- Knocks plugs that ride on top of others off a spiral track in a vibrating bowl, back toward the middle.
- Plugs: 6 mm thick, 30 mm long. One layer may pass the last wiper, two may not.
- The bowl's wall is 2 mm stainless with a level rim. The track is 25 mm wide, climbs along its inside and leans 8 degrees toward it.
- Three identical pieces sit on the rim, where the track lies 52, 41 and 35.6 mm below it at the wall. The last is the 35.6 mm place.
- Each crosses the track at 55 degrees to the radius.
- Fitters must be able to adjust it by hand after it is welded on.
- 90 a year.

One shape can serve all three places, because the track climbs toward a level rim. With a lip that ends 27 mm below the rim, the gaps at the wall become 25, 14 and 8.6 mm. The heap is thinned in stages, and the last gap passes one 6 mm layer but not 12 mm. That holds for plugs near the wall: the leaning track rises 3.5 mm to its inner edge and leaves about 5 mm there, so a plug that lies on that edge is swept back too.

I bend it from 2 mm stainless 304 as an angle, 130 mm long. The 18 mm flange lies across the rim, where it is welded; the lip hangs down and sweeps plugs inward. At one end the flange and the upper corner of the lip are cut back by 7 mm, so the rest of the lip can start close to the wall on the slant.

At 2 mm it can still be bent for fine setting.

The part in CadQuery (millimetres):

```python
"""Wiper."""

import cadquery as cq

BOWL_T = 2
WIPER_L = 130
WIPER_W = 18
WIPER_START = -9
WIPERS = {"left": ("Wiper", 27), "right": ("Deep wiper", 31.5)}  # name, how far the lip ends below the rim; "left" is this part, "right" a deeper one for another bowl, which feeds screws


def block(x0, x1, y0, y1, z0, z1):
    return cq.Workplane(origin=(x0, y0, z0)).box(x1 - x0, y1 - y0, z1 - z0, centered=False)


def folded(points, t, plane):
    """The section of a bent sheet. The points are its outside: along the top to the bend, then down the lip; the inner radius is one thickness."""
    (x0, top), (x1, _), (_, bottom) = points
    r = 2 * t
    return (
        plane.moveTo(x0, top)
        .lineTo(x1 + r, top)
        .tangentArcPoint((x1, top - r), relative=False)
        .lineTo(x1, bottom)
        .lineTo(x1 + t, bottom)
        .lineTo(x1 + t, top - r)
        .tangentArcPoint((x1 + r, top - t), relative=False)
        .lineTo(x0, top - t)
        .close()
    )


side = "left"

# its top lies on the rim at x = 0; the lip starts at the wall and sweeps off what rides on other pieces
result = (
    folded(
        [(WIPER_W / 2, BOWL_T), (-WIPER_W / 2, BOWL_T), (-WIPER_W / 2, -WIPERS[side][1])],
        BOWL_T,
        cq.Workplane("YZ", origin=(WIPER_START, 0, 0)),
    )
    .extrude(WIPER_L)
    .cut(block(WIPER_START, -BOWL_T, -WIPER_W, WIPER_W, -2 * BOWL_T, BOWL_T))
)
```
